A vacuum gripper hangs in front of a small vertical slide. This flat part carries the gripper on the slide.

Measured from the slide's top and its centreline:
- Slide: two pads, 6.5 mm wide and 33 mm high, with M3 threads at x = ±16.25, 4 and 27.5 mm down. The slide is 39 mm wide.
- Gripper: a 16 mm square block, 10 mm thick, centred at x = 6, 79 mm down. Its one M3 hole is at x = 1, 74 mm down.
- The cup's tip is at x = 6.5, 103 mm down; stay at least 10 mm above it.
- The setter must see the lead screw behind the lower half.
- Worst load: 29 N upward on the cup, 5 mm in front of this part.
- Room: 50 mm wide. 80 a year.

The setter has to look through the part, so it is a clear sheet. The pads decide which one: their threads lie 3.25 mm from the slide's edge, and a 3.2 mm hole there leaves 1.65 mm of material. Acrylic would crack at such a hole, so the plate is polycarbonate. It is drilled and milled dry, and its edges are polished.

It is as wide as the slide, 39 mm, and 84 mm long, which backs the gripper's screw and ends 19 mm above the cup's tip. At 5 mm thick it is strong enough: 29 N acts 7.5 mm in front of its middle, and 218 N·mm on the 32.6 x 5 section left beside the lower screw holes gives 1.6 MPa. The plate bends a little under that load, and the cup's tip swings forward by about 0.6 mm.

The gripper hangs by one screw in a close 3.2 mm hole, and friction alone would not keep it from turning: on clear plastic the screw is tightened to only 0.1 N·m and clamps with about 170 N, which at a friction of 0.2 and a radius of 3 mm holds 100 N·mm, while 29 N on the cup, 5.5 mm beside the screw, turns the gripper with 160 N·mm. So the plate has one more 3.2 mm hole at x = 12, 68.25 mm down, for an M3 cap screw and nut, also tightened to 0.1 N·m. The screw's 5.5 mm head, in front, lies against the block's top edge, 11 mm beside the gripper's screw, and stops it with at most 15 N. It is pressed down on the block while it is tightened, which takes up the play in its hole. The plate also has four more holes of that size between the pads.

The model, in CadQuery:

```python
"""Front plate. Of polycarbonate, since its screws stand so near the edges that acrylic would crack."""

import cadquery as cq

CLOSE_M3 = 3.2
SLIDER_W = 39
PLATE_SCREWS = [(x, z) for z in (-4, -27.5) for x in (-16.25, 16.25)]
SPARE_HOLES = [(x, z) for x in (-4.5, 4.5) for z in (-4, -23)]
FRONT_T, FRONT_L = 5, 84
EJECTOR_X = 6
EJECTOR_Z = -79
EJECTOR_SCREW = (-5, 5)
EJECTOR_STOP = (6, 10.75)  # a 5.5 screw head here lies on the block's top edge and keeps it from turning

EJECTOR_BOLT = (EJECTOR_X + EJECTOR_SCREW[0], EJECTOR_Z + EJECTOR_SCREW[1])
STOP_BOLT = (EJECTOR_X + EJECTOR_STOP[0], EJECTOR_Z + EJECTOR_STOP[1])

plate = (
    cq.Workplane("XZ", origin=(0, 0, -FRONT_L / 2))
    .rect(SLIDER_W, FRONT_L)
    .extrude(-FRONT_T)
    .edges("|Y")
    .fillet(1)
    .faces("<Y")
    .workplane(origin=(0, 0, 0))
    .pushPoints(PLATE_SCREWS + SPARE_HOLES + [EJECTOR_BOLT, STOP_BOLT])
    .hole(CLOSE_M3)
)

result = plate
```
